Design the yoke that closes a three-limb transformer core at top and bottom. Each core has two, so 600 a year.

Datum: the lower yoke's middle, under the centre limb. The outer limbs stand at ±516 mm, and 700 mm must stay free between the two yokes. The coils slide over the limbs on tubes with a 262 mm bore; leave 3 mm round the limbs. The limbs will be cut to the packets you choose.

Each turn must see 17.3 V at 50 Hz, at no more than 1.75 T in the plain section. Idle loss counts against us every hour, all year.

Clamps 160 mm high press the stack from both sides. Two M12 bolts also pass through it at ±220 mm, halfway up, in insulating sleeves 15 mm across, and pull with 15 kN each. The core stands in oil at up to 100 °C.

Grain-oriented electrical steel loses least when flux follows its rolling direction. So the strips are sheared with 45° ends and a V notch for the centre limb, and flux turns the corner at a mitre. The joints are shifted by 6 mm in turn, so that they don't all open at one place.

To fill a round bore the stack has seven packets, from 248 mm wide in the middle to 58 mm outside, 248 mm thick in all. The widest packet's corners lie at √(124² + 31²) = 127.8 mm, which leaves 3 mm to the bore's 131. At 97% fill the net section is 464 cm², and 17.3 / (4.44 × 50 × 0.0464) = 1.68 T.

The two bolt holes are punched at 16 mm, half a millimetre clear of the sleeves all round. They take 8% of the section, so flux density rises to about 1.83 T beside them. I accept that short stretch, since the bolts press the sheets together there.

The model, in CadQuery:

```python
"""Yoke, drawn as the lower one: the limbs rise from it toward +z. The upper one is the same part turned over."""

import cadquery as cq

SIDES = (-1, 1)


def row(count, pitch, middle=0):
    return [middle + (k - (count - 1) / 2) * pitch for k in range(count)]


PACKETS = [(248, 31), (232, 54), (210, 73), (182, 90), (148, 104), (108, 116), (58, 124)]  # strip width, half the stack: 464 cm2 net, 1.68 T
STACK = PACKETS[-1][1]
STEP_LAP = 6
OIL_GAP = 34  # from 35 kV to all else in the tank: 85 kV on test, at 2.5 kV a mm
FORMER_R = (131, 134)
LV_BUILD = 33
HV_BUILD = 40
LV_R = (FORMER_R[1], FORMER_R[1] + LV_BUILD)
HV_R = (LV_R[1] + OIL_GAP, LV_R[1] + OIL_GAP + HV_BUILD)
LIMB_PITCH = 2 * HV_R[1] + OIL_GAP
CORE_BOLT_Y = row(2, 440)
CORE_BOLT_HOLE = 16


def strip(h, lap, x=0):
    """The outline (y, z) of a strip at x, from its half width and the shift of its mitres."""
    return (
        cq.Workplane("YZ", origin=(x, 0, 0))
        .polyline([(lap - LIMB_PITCH - h, -h), (LIMB_PITCH - lap + h, -h), (LIMB_PITCH - lap - h, h), (h + lap, h), (0, -lap),
                   (-h - lap, h), (lap - LIMB_PITCH + h, h)])
        .close()
    )


# the middle packet, then the others stacked along x on both sides of it
wide, done = PACKETS[0]
part = strip(wide / 2, 0).extrude(done, both=True)
for k, (wide, stack) in enumerate(PACKETS[1:], 1):  # the laps step from sheet to sheet, and are drawn from packet to packet
    for side in SIDES:
        part = part.union(strip(wide / 2, k % 2 * STEP_LAP, side * done).extrude(side * (stack - done)))
    done = stack

core_bolts = (
    cq.Workplane("YZ", origin=(-STACK, 0, 0))
    .pushPoints([(y, 0) for y in CORE_BOLT_Y])
    .circle(CORE_BOLT_HOLE / 2)
    .extrude(2 * STACK)
)

result = part.cut(core_bolts)
```
